- Main bearing of a gearbox output shaft that carries a wheel outside the box.
- Housing: die-cast zinc, an 8 mm bore 10 mm long; z = 0 at its inner end.
- Shaft: stainless, 5.97 mm. A steel gear fixed on it has its face at z = -0.6 and turns against whatever is there.
- Outside, a loose 6 x 12 x 0.3 shim lies against the clip groove, whose inner edge is at z = 10.7. It must not rub on the zinc.
- 170 N sideways when someone leans on the machine, about 20 N in use; up to 330 rpm.
- Greased once. The shaft may float endwise by a few tenths.
- 4,000 a year.

At this end the shaft rubs in three places: round its journal, at the gear's face and at the shim. One flanged phosphor bronze bush serves all three, turned from bar in two set-ups.

The inner flange, 9.5 mm across and 0.5 thick, leaves 0.1 mm to the gear and keeps it off the zinc. At the other end the bush stands 0.3 mm proud of the bore, so the shim runs on bronze, again with 0.1 mm. That fixes the length at 10.8 mm and the float at about 0.2.

Over that length 170 N is only 170 / (6 x 10.8) = 2.6 N/mm². The body is 8.04 mm for a press fit in the 8 mm bore. Its wall is just 1 mm, so pressing closes the hole a little. The bore is reamed to 6 mm afterwards, for 0.03 mm of play.

The model, in build123d:

```python
"""Output bush. It is drawn from z = 0 at the flange's face toward the gear, which lies at z = -0.5 in the housing; z runs outward in both.
BOX_FLOOR and BUSH_Z are measured from the gearbox's motor end, and serve only to find the length."""

from build123d import *

BOX_L = 22.5
BOX_FRONT_T = 4
BOSS_H = 6
BUSH_BORE = 6
BUSH_D = 8.04
BUSH_FLANGE_D = 9.5
BUSH_FLANGE_T = 0.5
BUSH_PROUD = 0.3
LEAD_IN = 0.3
BOX_FLOOR = BOX_L - BOX_FRONT_T
BUSH_Z = BOX_FLOOR - BUSH_FLANGE_T
BUSH_L = BOX_L + BOSS_H + BUSH_PROUD - BUSH_Z


def turned(points):
    """A solid of revolution about z from its (radius, height) outline."""
    with BuildPart() as part:
        with BuildSketch(Plane.XZ):
            Polygon(*points, align=None)
        revolve(axis=Axis.Z)
    return part.part


def bore(d, length, chamfer):
    """A hole from z = 0 up, with a lead-in at both ends."""
    r = d / 2
    return turned([(0, 0), (r + chamfer, 0), (r, chamfer), (r, length - chamfer), (r + chamfer, length), (0, length)])


r, flange = BUSH_D / 2, BUSH_FLANGE_D / 2
with BuildPart() as bush:
    add(turned([(0, 0), (flange, 0), (flange, BUSH_FLANGE_T), (r, BUSH_FLANGE_T), (r, BUSH_L - LEAD_IN), (r - LEAD_IN, BUSH_L), (0, BUSH_L)]))
    add(bore(BUSH_BORE, BUSH_L, 0.2), mode=Mode.SUBTRACT)

result = bush.part
```
